This part frames the control panel on top of a pool robot and gives the owner a grip at the tail, by which the robot is lifted out full of water with 100 N. With x and y from the robot's middle, y toward the tail, and heights from the floor, it stands on the dome at six screw points, (±69, -31), (±69, 31) and (±62, 66), all at 144.5 mm. It must leave room for a panel 114.4 mm wide from y = -72.8 to 79, and for an outlet flap about 103 mm wide that swings up to 155 mm high between y = 100 and 128; at the nose, its edge at y = -98 and 153.4 mm high stops another flap. It lies in sun and chlorinated water.

The grip has to sit behind the panel, so it overhangs the last screws. With 100 N at y = 131 the rear pair takes about 66 N per screw, the middle pair 27 N, and the front pair is pressed down.

ASA keeps its strength and colour in the sun. Moulded as one piece, rim and handle need no joint in the load path. The section is a thin shell, open below so that it draws from the mould.

An open shell bends easily, so 2 mm ribs stiffen it: three along the grip and three across the arms. Over the flap they end at about 160 mm and so clear it. I expect about 3.5 mm of give at 100 N, still to be tested.

The window runs on to y = 120, which leaves 41 mm for the fingers behind the panel. The grip beyond it is 24.5 mm deep. At the sides the window clears the panel by 0.8 mm at its upper edge and by about 0.6 mm at the foot of its lip. Six bosses of 6.6 mm take the screws from below.

The part in build123d (millimetres):

```python
"""Surround."""

from math import radians, tan
from build123d import *

SUB, KEEP = Mode.SUBTRACT, Mode.INTERSECT
BASE = (Align.CENTER, Align.CENTER, Align.MIN)
PILOT_D = 2.3
BOSS_D = 6.6
RIM_NODES, RIM_BLENDS = "accaccca", (5, 9, 3, 5, 10)
RIM = [(0, -98, 153.4), (45, -97.5, 153.4), (85.5, -53.5, 138), (86, 0, 137), (85.8, 38, 137.5), (85.5, 53, 138), (54.5, 141, 160.5), (0, 144.5, 161)]
BROW = [(0, -76, 167), (40, -75.2, 167), (56.5, -45, 169.5), (61, 0, 170.7), (61, 36, 171), (60.5, 46, 171), (51, 137, 168.5), (0, 139.5, 169.5)]
WINDOW = [(0, -73.5, 167.5), (38.5, -73, 167.5), (54, -44, 170), (58, 0, 171.3), (57.5, 36, 171.5), (52, 44, 171.5), (40, 120, 170.5), (0, 120, 171)]
LIP_ROOT = [(0, -75.5, 164.4), (39.8, -75, 164.4), (55.8, -44.7, 166.6), (60, 0, 167.8), (59.5, 37, 168.2), (54, 45, 168.8), (42, 122, 167.9), (0, 122, 168.3)]
UNDER_BROW = [(0, -77, 163.6), (40.7, -76.3, 163.6), (56.9, -45.2, 165.5), (61, 0, 166.9), (60.8, 37.3, 167.2), (59.6, 46.5, 168), (49, 135, 166.2), (0, 137.5, 167)]
RIM_LAND, LIP_H, CROWN = 1.6, 5, 1
SURROUND_SCREWS, SURROUND_BOSS_Z = [(s * x, y) for s in (1, -1) for x, y in ((69, -31), (69, 31), (62, 66))], 144.5
GRIP_RIBS, ARM_RIBS, GRIP_RIB_T = (126, 131, 136), (84, 98, 112), 2  # along the grip and across its arms
KEEL = [(0, -80, 161), (41, -79, 161), (60, -46, 160), (63, 0, 160), (63, 37, 160), (61, 47, 160), (45, 125, 161.5), (0, 125, 162.5)]  # the ribs reach down to it


def hanging(z):
    """A plane that looks down."""
    return Plane((0, 0, z), (1, 0, 0), (0, 0, -1))


def posts(places, root, tip, d, draft=0.6, mode=Mode.ADD):
    """Drafted round bosses or pockets, d across at the tip."""
    wide = d / 2 + abs(tip - root) * tan(radians(draft))
    with Locations(*[(x, y, min(root, tip)) for x, y in places]):
        Cone(*((wide, d / 2) if tip > root else (d / 2, wide)), abs(tip - root), align=BASE, mode=mode)


def grown(half, out=0, up=0):
    """A half outline moved outward in plan, and up."""
    whole = [Vector(x, y) for x, y, _ in half] + [Vector(-x, y) for x, y, _ in half[-2:0:-1]]
    row = []
    for k, (x, y, z) in enumerate(half):
        a, b = ((q - p).normalized().cross(Vector(0, 0, 1)) for p, q in ((whole[k - 1], whole[k]), (whole[k], whole[k + 1])))
        step = (a + b) * (out / (1 + a.dot(b)))
        row.append((x + step.X, y + step.Y, z + up))
    return row


def between(low, high, out, up):
    """The outline halfway between two, crowned."""
    return grown([tuple((a + b) / 2 for a, b in zip(p, q)) for p, q in zip(low, high)], out, up)


def flat(half, z):
    return [(x, y, z) for x, y, _ in half]


def ring(half, nodes, blends):
    """The closed wire of lines and arcs through a half outline and its mirror image, with blended corners."""
    points = [Vector(p) for p in half] + [Vector(-x, y, z) for x, y, z in half[-2:0:-1]]
    corners = [k for k, kind in enumerate(nodes + nodes[-2:0:-1]) if kind == "c"]
    blends, spans, edges = [*blends, *blends[::-1], blends[0]], [], []
    for k, (a, b) in enumerate(zip(corners, corners[1:] + [corners[0] + len(points)])):
        p = [points[i % len(points)] for i in range(a, b + 1)]
        bowed = len(p) == 3 and (p[1] - p[0]).cross((p[2] - p[0]).normalized()).length > 0.05
        edge = Edge.make_three_point_arc(*p) if bowed else Edge.make_line(p[0], p[-1])
        spans.append(edge.trim(min(blends[k] / edge.length, 0.4), 1 - min(blends[k + 1] / edge.length, 0.4)))
    for a, b in zip(spans, spans[1:] + spans[:1]):
        reach = (b @ 0 - a @ 1).length / 3
        edges += [a, Edge.make_bezier(a @ 1, a @ 1 + (a % 1) * reach, b @ 0 - (b % 0) * reach, b @ 0)] if reach > 0.001 else [a]
    return Wire(edges)


def skin(rings, creases):
    """A solid lofted through rings, smooth from one crease to the next; open ends are closed flat."""
    faces = [face for a, b in zip(creases, creases[1:]) for face in Shell.make_loft(rings[a:b + 1], ruled=b - a == 1).faces()]
    ends = [] if rings[0] is rings[-1] else [Face(rings[0]), Face(rings[-1])]
    return Solid(Shell(faces + ends)).fix()


def rim_ring(half):
    return ring(half, RIM_NODES, RIM_BLENDS)


land, hem = grown(RIM, -0.05, RIM_LAND), grown(RIM, -2.2)
rows = [RIM, land, between(land, BROW, CROWN * 0.7, CROWN * 0.7), BROW, WINDOW, grown(WINDOW, -0.15, -LIP_H), grown(WINDOW, 1.7, -LIP_H),
        LIP_ROOT, UNDER_BROW, between(hem, UNDER_BROW, CROWN * 0.7, CROWN * 0.7), hem]
rings = [rim_ring(row) for row in rows]
edge = grown(RIM, -1.2, 0.9)  # ribs and bosses end halfway through the wall
wall = [edge, between(edge, grown(UNDER_BROW, 0, 1.6), CROWN * 0.7, CROWN * 0.7), grown(UNDER_BROW, 0, 1.6), grown(WINDOW, 1, -1.3), grown(WINDOW, 1.3, 1 - LIP_H)]
ribbed, deep = ([rim_ring(row) for row in wall + rest] for rest in ([KEEL], [flat(wall[-1], 130), flat(edge, 130)]))
with BuildPart() as ribs:
    with BuildSketch(hanging(172)):
        with Locations(*[(0, -y) for y in GRIP_RIBS + ARM_RIBS]):
            Rectangle(170, GRIP_RIB_T + 0.2)
    extrude(amount=30, taper=0.7)
    add(skin(ribbed + ribbed[:1], (0, 2, 3, 4, 5, 6)), mode=KEEP)
with BuildPart() as bosses:
    posts(SURROUND_SCREWS, 170, SURROUND_BOSS_Z, BOSS_D)
    add(skin(deep + deep[:1], (0, 2, 3, 4, 5, 6, 7)), mode=KEEP)
with BuildPart() as surround:
    add(skin(rings + rings[:1], (0, 1, 3, 4, 5, 6, 7, 8, 10, 11)))
    add(ribs.part)
    add(bosses.part)
    for x, y in SURROUND_SCREWS:  # the pair under the handle's arms is taller
        posts([(x, y)], SURROUND_BOSS_Z - 1, SURROUND_BOSS_Z + (16 if y > 50 else 11.2), PILOT_D - 0.2, 0.5, SUB)

result = surround.part
```
